Small screw-in devices on a deep-sea rover need a common mount: two oxygen sensors, a pressure sensor and a hand-turned isolating switch. Each has an M20x1.5 thread 14 or 16 mm long below a 28 mm shoulder, and from 2 mm above the shoulder some bodies widen to 48 mm. The oxygen sensors' 16 mm tips reach on down through a hole in their seat. The flat seats underneath have two M6 threads on a line through the device's axis, 20 mm to one side of it and 42 mm to the other. Cap screws with 12 x 1.6 mm washers go into them. There is no pressure difference across the mount, only seawater, knocks and the twist of a hand on the switch. That makes four a year.

The nearer screw stands 20 mm from the axis, but a 48 mm body reaches 24 mm. Its head must therefore vanish into the block. A washer and an M6 head stack to 7.6 mm, so I counterbore both holes 13 mm wide and 8.5 deep. The block goes on first and the device is screwed in over it.

The longest thread sets the height at 16 mm, which leaves 7.5 mm under the heads. Between the near counterbore and the M20 thread 3.5 mm of wall remains.

The outline is 84 x 36 mm, set 11 mm off the device's axis so that both screws have 4.5 mm of material beyond their seats. With 62 mm between them, the screws resist the twist of the switch.

Acetal doesn't corrode and won't seize on a metal thread. The block is routed from plate, then drilled and tapped.

The part in FreeCAD (millimetres):

```python
"""Sensor block."""

import FreeCAD as App
import Part
from FreeCAD import Vector

DOWN = Vector(0, 0, -1)
CLEAR = {3: 3.4, 4: 4.5, 5: 5.5, 6: 6.6, 8: 9, 10: 11, 12: 13.5}

SENSOR_BLOCK = (84, 36, 16)
SENSOR_SCREWS_X = (-20, 42)
SENSOR_BLOCK_OFF = 11


def drill(piece, spots, along, d, depth, seat=()):
    for spot in spots:
        piece = piece.cut(Part.makeCylinder(d / 2, depth, spot, along))
        if seat:  # counterbore: diameter, depth
            piece = piece.cut(Part.makeCylinder(seat[0] / 2, seat[1], spot, along))
    return piece


def sensor_block():
    length, width, thickness = SENSOR_BLOCK
    piece = Part.makeBox(length, width, thickness, Vector(SENSOR_BLOCK_OFF - length / 2, -width / 2, 0))
    corners = [e for e in piece.Edges if e.BoundBox.ZLength > thickness / 2]
    piece = piece.makeFillet(2, corners)
    piece = drill(piece, [Vector(0, 0, thickness)], DOWN, 20, thickness)
    return drill(piece, [Vector(x, 0, thickness) for x in SENSOR_SCREWS_X], DOWN, CLEAR[6], thickness, seat=(13, 8.5))


result = sensor_block()
Part.show(result)
```
